A panelboard door has a small thumb latch with a sliding bolt. This part closes the back of the latch's housing and holds the bolt in. If someone pulls at the shut door, the bolt's tip is pressed back and levers against this part at its front end.

From the paddle's pivot, x toward the bolt's tip, in mm:
- Housing: 34 wide from x -24 to 20, then a nose 17 wide up to x 25.
- On its back: two pegs of 4 mm, 1.8 high, at x -19.5, y ±13.8, and two M2.5 threads at x -4, y ±13.8.
- Bolt: a block 15.2 wide slides between x -2.4 and 15. Its tongue, 13 wide, leaves through the nose.
- The paddle's finger, up to 6 wide, draws the bolt. It swings from x 8 to 2.7, and its tip rises 1.2 past the housing's back.

It works indoors. Quantity: 5,000 a year.

The bolt pushes on the nose at x 25, 29 mm beyond the screws, so this plate works as a lever. Beside the screw holes only 15.2 mm of its width is left. A push of 50 N on the nose gives 50 x 29 / (15.2 x 1.5² / 6) = 250 MPa, enough to bend mild sheet. I therefore stamp it from C45 steel, 1.5 mm thick, and harden it to 42 HRC. It is zinc-plated and then baked, as plating can embrittle hardened steel.

The outline follows the housing, so the nose is covered and supports the bolt as near its tip as possible. A window 13 mm wide lets the paddle's finger swing through. The bolt's block is 15.2 mm wide and so stays caught by 1.1 mm on each side. Two holes of 4.2 mm fit the pegs, which place the plate, and two of 2.9 mm take the screws.

The model, in OpenSCAD:

```openscad
// Latch plate.

$fn = 96;

PLAY = 0.2;  // on the diameter of moulded and punched pivots and seats
CLEARANCE_HOLE = 2.9;  // M2.5
LATCH_TAIL = -24;
LATCH_NOSE = 20;
LATCH_WIDE = 34;
LATCH_GUIDE = 25;
LATCH_GUIDE_WIDE = 17;
LATCH_SIDE = 13.8;
LATCH_SCREW_X = -4;
LATCH_PEG_X = -19.5;
LATCH_PEG = 4;
KEEPER_T = 1.5;
KEEPER_WINDOW = [-21.5, 14.5, 13];  // x0, x1, width
KEEPER_SLOTS = [4, 17, 2.6];
SIDES = [-1, 1];

// A rectangle with rounded corners, from x0 to x1 and centred on y.
module lane(x0, x1, wide, y = 0, radius = 1) {
    offset(r = radius)
        offset(delta = -radius)
            translate([x0, y - wide / 2])
                square([x1 - x0, wide]);
}

module latch_pair(x) {
    for (side = SIDES)
        translate([x, side * LATCH_SIDE])
            children();
}

// The outline of the housing's body and of its plate.
module latch_plan() {
    // round the inner corners where the guide meets the body
    offset(r = -1)
        offset(delta = 1) {
            lane(LATCH_TAIL, LATCH_NOSE, LATCH_WIDE, radius = 1.5);
            lane(0, LATCH_GUIDE, LATCH_GUIDE_WIDE);
        }
}

module plate() {
    linear_extrude(height = KEEPER_T)
        difference() {
            latch_plan();
            lane(KEEPER_WINDOW[0], KEEPER_WINDOW[1], KEEPER_WINDOW[2]);
            for (side = SIDES)
                lane(KEEPER_SLOTS[0], KEEPER_SLOTS[1], KEEPER_SLOTS[2], side * LATCH_SIDE);
            latch_pair(LATCH_PEG_X)
                circle(d = LATCH_PEG + PLAY);
            latch_pair(LATCH_SCREW_X)
                circle(d = CLEARANCE_HOLE);
        }
}

plate();
```
